- Holds a rigid shell on the back of a hand by passing across the palm. The wearer closes and adjusts it with the other hand.
- Datum: the shell's bar on the thumb's side. The second bar lies 78 mm across and 3 mm lower, on the little finger's side.
- Both bars are about 4 × 4 mm. Their slots are 3 mm wide and 16.5 mm long.
- The palm's skin lies about 20 mm below the bars.
- Load: about 46 N on the strap as a whole when one finger pushes with 10 N.
- It touches skin, so no hooks may face inward.
- Ten a year.

One-handed closing calls for a tape that grips itself. The grey touch tape has hooks and loops on its outer face and a plain back, so the plain side faces the palm. It is hot-cut, which seals the ends, and sewn.

The tape is 14 mm wide and 1 mm thick, which leaves 2.5 mm in the slot's length. One end goes round the thumb-side bar, up through the slot farther from the rim and down through the nearer one, and its last 6 mm are sewn to the strap's outside: the hooks then lie against the strap, and only the plain back shows. Passed the other way, this short tail would lie on the inside and turn 6 mm of hooks to the hand, which the brief forbids. The other end goes round the far bar, is pulled tight, and lies back on the strap. As worn the tape is about 188 mm long.

The return lap is about 40 mm on its longer edge. Each side of the loop carries 23 N, and the fold round the bar halves that in the lap: 12 N over some 460 mm² is 0.03 N/mm². The free end is cut at 45°, which gives a point to lift it by.

The part in FreeCAD (millimetres):

```python
"""Palm strap. x runs toward the little finger's side, y out of the back of the hand, z across the tape's width; the datum, the thumb-side bar, is at (-35, -0.2)."""

import math
import FreeCAD as App
import Part
from FreeCAD import Vector

PALM_BAND = (14, 1)
SEAM_GAP, TAIL_ANGLE = 0.05, 45
EYE_R = 2.6
PALM_BARS, PALM_ROUNDS = [(-35, -0.2), (43, -3)], [(-22, -11, 9), (33.5, -14, 8)]
PALM_TAIL, PALM_LAP, PALM_SLANT = 6, 22, 45  # the free end is cut on the slant, so many degrees


def step(point, length, angle):
    return point[0] + length * math.cos(math.radians(angle)), point[1] + length * math.sin(math.radians(angle))


def tangent(a, b):
    """Heading and length of the straight from one round (x, y, radius) to the next; a negative radius is passed clockwise."""
    dx, dy, dr = (q - p for p, q in zip(a, b))
    length = math.sqrt(dx * dx + dy * dy - dr * dr)
    return math.degrees(math.atan2(dy, dx) - math.atan2(dr, length)), length


def band_path(rounds, thick, tails, lap=None):
    """A strap's middle line about its rounds: start, heading, and runs of (straight, radius, angle). An end with a tail goes round its bar and is sewn back.
    With a lap, (degrees, length), the last end is free: it follows the last round back, and hooks on the tape there."""
    straights = [tangent(a, b) for a, b in zip(rounds, rounds[1:])]
    runs = [(length, r[2], (after - heading) % 360) for (heading, length), (after, _), r in zip(straights, straights[1:], rounds[1:])]
    runs.append((straights[-1][1], 0, 0))
    heading = straights[0][0]
    start = step(rounds[0], rounds[0][2], heading - 90)
    sin, cos = math.sin(math.radians(TAIL_ANGLE)), math.cos(math.radians(TAIL_ANGLE))
    slant = lambda r: (2 * r * cos - thick - SEAM_GAP) / sin
    eye = lambda r: 2 * r * sin + slant(r) * cos
    if tails[0]:
        r, hand = abs(rounds[0][2]), math.copysign(1, rounds[0][2])
        runs = [(tails[0], r, -hand * TAIL_ANGLE), (slant(r), r, hand * (180 + TAIL_ANGLE)), *runs]
        start, heading = step(step(start, tails[0] + eye(r), heading), hand * (thick + SEAM_GAP), heading + 90), heading + 180
    if tails[1] or lap:
        r, hand, last = abs(rounds[-1][2]), math.copysign(1, rounds[-1][2]), runs[-1][0]
        end = [(last - eye(r), rounds[-2][2] + thick + SEAM_GAP, -(lap[0] or runs[-2][2])), (lap[1], 0, 0)] if lap else [(tails[1], 0, 0)]
        runs[-1:] = [(last, r, hand * (180 + TAIL_ANGLE)), (slant(r), r, -hand * TAIL_ANGLE), *end]
    return start, heading, runs


def band(path, size):
    (start, heading, runs), (width, thick) = path, size
    point = lambda p: Vector(p[0], p[1], -width / 2)
    sides, ends = [], []
    for side in (thick / 2, -thick / 2):
        at, way = step(start, side, heading + 90), heading
        edges = []
        ends.append(point(at))
        for length, radius, angle in runs:
            to = step(at, length, way)
            edges.append(Part.LineSegment(point(at), point(to)).toShape())
            at = to
            if angle:
                left = math.copysign(1, angle)
                r = radius - left * side
                centre = step(at, r, way + left * 90)
                middle = step(centre, r, way - left * 90 + angle / 2)
                way += angle
                to = step(centre, r, way - left * 90)
                edges.append(Part.Arc(point(at), point(middle), point(to)).toShape())
                at = to
        ends.append(point(at))
        sides.append(edges)
    first = Part.LineSegment(ends[2], ends[0]).toShape()
    last = Part.LineSegment(ends[1], ends[3]).toShape()
    profile = Part.Wire([*sides[0], last, *reversed(sides[1]), first])
    return Part.Face(profile).extrude(Vector(0, 0, width))


def path_end(path):
    """Where a strap's middle line ends, and its heading there."""
    point, heading, runs = path
    for length, radius, angle in runs:
        left = math.copysign(90, angle)
        point = step(step(step(point, length, heading), radius, heading + left), radius, heading + angle - left)
        heading += angle
    return point, heading


PALM_EYE = EYE_R + PALM_BAND[1] / 2
PALM_SLANT_L = PALM_BAND[0] * math.tan(math.radians(PALM_SLANT))
# Both radii are negative: at each bar the tape folds back on the side away from the skin, with its hooks against the strap
PALM_PATH = band_path([(*PALM_BARS[0], -PALM_EYE), *PALM_ROUNDS, (*PALM_BARS[1], -PALM_EYE)], PALM_BAND[1], (PALM_TAIL, 0), (None, PALM_LAP))

(width, thick), (end, heading) = PALM_BAND, path_end(PALM_PATH)
strap = band(PALM_PATH, PALM_BAND)

depth = thick + SEAM_GAP
corners = [(0, width / 2), (-PALM_SLANT_L, width / 2), (0, -width / 2)]
triangle = Part.makePolygon([Vector(x, -depth / 2, z) for x, z in corners + corners[:1]])
offcut = Part.Face(triangle).extrude(Vector(0, depth, 0))
offcut.Placement = App.Placement(Vector(end[0], end[1], 0), App.Rotation(Vector(0, 0, 1), heading))

result = strap.cut(offcut)
Part.show(result)
```
